Needed at 15,000 a year, this part closes the top of a drone motor's cooling fan, so that the air leaves sideways and not upward into the propeller's hub. It spins with the rotor at up to 4,440 rpm, in spray and dust. Its datum is the flat top of the fan's six vanes, which run from a 32 mm hub out to 80 mm diameter; each vane has an M2 thread, all on a 66 mm circle. The propeller seats 5.1 mm above the vanes, and 1.6 mm high screw heads must stay below it.

It is a flat cover with hardly any load, so a disc of 1 mm sheet is enough, pierced and blanked in one stroke. 5052-H32 resists spray and is anodised.

The outside is 82 mm, 1 mm a side beyond the vanes, so every air channel is covered to its end. The bore is 32.3 mm, which leaves 0.15 mm round the hub: the hub centres the disc to within that, and little air escapes there. The balance needs more: 0.15 mm off centre, the 12 g disc brings 1.8 g mm, over twice the 0.8 g mm that the rotor is allowed in each of its two balancing planes. The rotor is therefore balanced with the disc screwed on, and checked again whenever the disc has been off.

Six 2.4 mm holes on the 66 mm circle take the M2 screws, one in each vane. Disc and heads together stand 2.6 mm above the vanes, 2.5 mm below the propeller's seat.

Spinning stress is small: 2,700 x 465² x 0.041² is about 1 MPa. Thickness is therefore a matter of handling and flatness between the screws, not of strength.

The part in FreeCAD (millimetres):

```python
"""Shield."""

from math import cos, radians, sin

import FreeCAD as App
import Part
from FreeCAD import Vector

VANES = 6
SHIELD_D, SHIELD_BORE, SHIELD_T, SHIELD_PCD = 82, 32.3, 1, 66
CLEAR = {2: 2.4, 2.5: 2.7, 3: 3.4, 4: 4.5, 6: 6.6}


def polar(r, angle):
    return r * cos(radians(angle)), r * sin(radians(angle))


def bolt_circle(pcd, count=4, start=45):
    return [polar(pcd / 2, start + k * 360 / count) for k in range(count)]


shield = Part.makeCylinder(SHIELD_D / 2, SHIELD_T)
holes = [Part.makeCylinder(SHIELD_BORE / 2, SHIELD_T)]
for x, y in bolt_circle(SHIELD_PCD, VANES, 0):
    holes.append(Part.makeCylinder(CLEAR[2] / 2, SHIELD_T, Vector(x, y, 0)))
shield = shield.cut(holes)

result = shield
Part.show(result)
```
